In the middle of a satellite telescope, one piece has to carry the main mirror and two lenses, and keep stray light out. Heights are from the telescope's feet, on its axis.

- Carrier plate: 14 mm thick, 78 mm bore, three M4 screws from below on a 90 mm circle, their tips at 20.5.
- Main mirror: 160 mm across, 78 mm hole, 0.71 kg, its back at 21, its front at 37.9 round the hole.
- Lower lens: 72 mm, flat face at 10, upper rim at 18.3.
- Upper lens: 68 mm, flat face at 45. Its domed top may be touched only outside 66 mm diameter, at 50.6. Both go in from below.
- Returning light needs 66 mm clear up to 112, narrowing to 60 mm at 165, where the light shield ends. A 91 mm hood above shades the outside.
- It sees 12 g, vacuum, and up to 30 K above bonding temperature. The glass must not be squeezed.

Everything here shares the optical axis, so the piece is turned, with the spigot and both lens seats in one chucking. The material is 6061-T6, anodised black against reflections.

A 77.9 mm spigot centres it in the plate. Above that, a flange 100 mm across and 7 mm thick takes the three screws and supports the mirror's back.

Glass and aluminium grow differently, so each optic sits in silicone: six pads 1.5 mm thick round the inside of the mirror, with gaps that let them bulge, and 1 mm round the lenses. Lands 2 mm high centre the glass while it cures. The mirror's land has 0.1 mm of play, and 30 K of warming uses 0.055 mm.

The lenses rest against steps at 18.3 and 50.6. Above them the tube tapers to its 60 mm mouth, with a 1.5 mm wall near the top. A 2 mm hole vents the space between the lenses, which would otherwise trap air.

The model, in FreeCAD:

```python
"""Baffle. Carries the primary mirror outside, on six pads of silicone; the two lenses go in from below."""

import math
import FreeCAD as App
import Part
from FreeCAD import Vector

LEAD_IN = 0.5
VENT_D = 2
MIRROR_CELL_T = 14
MIRROR_HOLE = 78
MIRROR_Z = 21
MIRROR_BOND = 1.5
LENS_BOND = 1
LAND_H, MIRROR_PLAY, GLASS_PLAY = 2, 0.1, 0.15  # a short land centres each glass while its silicone cures: inside the primary, and round the others
BAFFLE_TOP = 165
BAFFLE_MOUTH = 60
BAFFLE_FLANGE = 100
BAFFLE_CIRCLE = 90
HOOD_WALL = 1.5
LENSES = [(72, 10, 4, 152), (68, 45, 8, -230)]  # diameter, height of the flat face, thickness, radius


def polar(radius, angle):
    return radius * math.cos(math.radians(angle)), radius * math.sin(math.radians(angle))


def circle(diameter, count):
    return [polar(diameter / 2, 360 * i / count) for i in range(count)]


def turn(points):
    """Revolves an outline of (diameter, z) about z."""
    outline = [Vector(d / 2, 0, z) for d, z in points]
    face = Part.Face(Part.makePolygon(outline + outline[:1]))
    return face.revolve(Vector(0, 0, 0), Vector(0, 0, 1), 360)


def sag(r, radius, conic=0):
    """How far an optical surface stands over its vertex at r."""
    return r**2 / radius / (1 + math.sqrt(1 - (1 + conic) * (r / radius) ** 2))


tube, foot, knee = MIRROR_HOLE - 2 * MIRROR_BOND, 4, 60
(large, *lower), (small, *upper) = LENSES
bores = large + 2 * LENS_BOND, small + 2 * LENS_BOND, small - 2
first, second = (z + thickness + sag(rim / 2, radius) for rim, (z, thickness, radius) in ((large, lower), (bores[2], upper)))
land, lands = MIRROR_HOLE - MIRROR_PLAY, (large + GLASS_PLAY, small + GLASS_PLAY)

baffle = turn([
    (bores[0], foot), (MIRROR_HOLE - 1.1, foot), (MIRROR_HOLE - 0.1, foot + LEAD_IN), (MIRROR_HOLE - 0.1, MIRROR_CELL_T), (BAFFLE_FLANGE, MIRROR_CELL_T),
    (BAFFLE_FLANGE, MIRROR_Z), (land, MIRROR_Z), (land, MIRROR_Z + LAND_H), (tube, MIRROR_Z + LAND_H + MIRROR_BOND), (tube, knee),
    (BAFFLE_MOUTH + 2 * HOOD_WALL, BAFFLE_TOP), (BAFFLE_MOUTH, BAFFLE_TOP), (bores[2], (knee + BAFFLE_TOP) / 2),
    (bores[2], second), (lands[1], second), (lands[1], second - LAND_H), (bores[1], second - LAND_H - LENS_BOND),
    (bores[1], first), (lands[0], first), (lands[0], first - LAND_H), (bores[0], first - LAND_H - LENS_BOND)])

# vents the room between the lenses
vent = Part.makeCylinder(VENT_D / 2, 6, Vector(tube / 2 - 5, 0, upper[0] - 3), Vector(1, 0, 0))
holes = [Part.makeCylinder(4 / 2, MIRROR_Z - MIRROR_CELL_T, Vector(x, y, MIRROR_CELL_T)) for x, y in circle(BAFFLE_CIRCLE, 3)]
baffle = baffle.cut([vent] + holes)

result = baffle
Part.show(result)
```
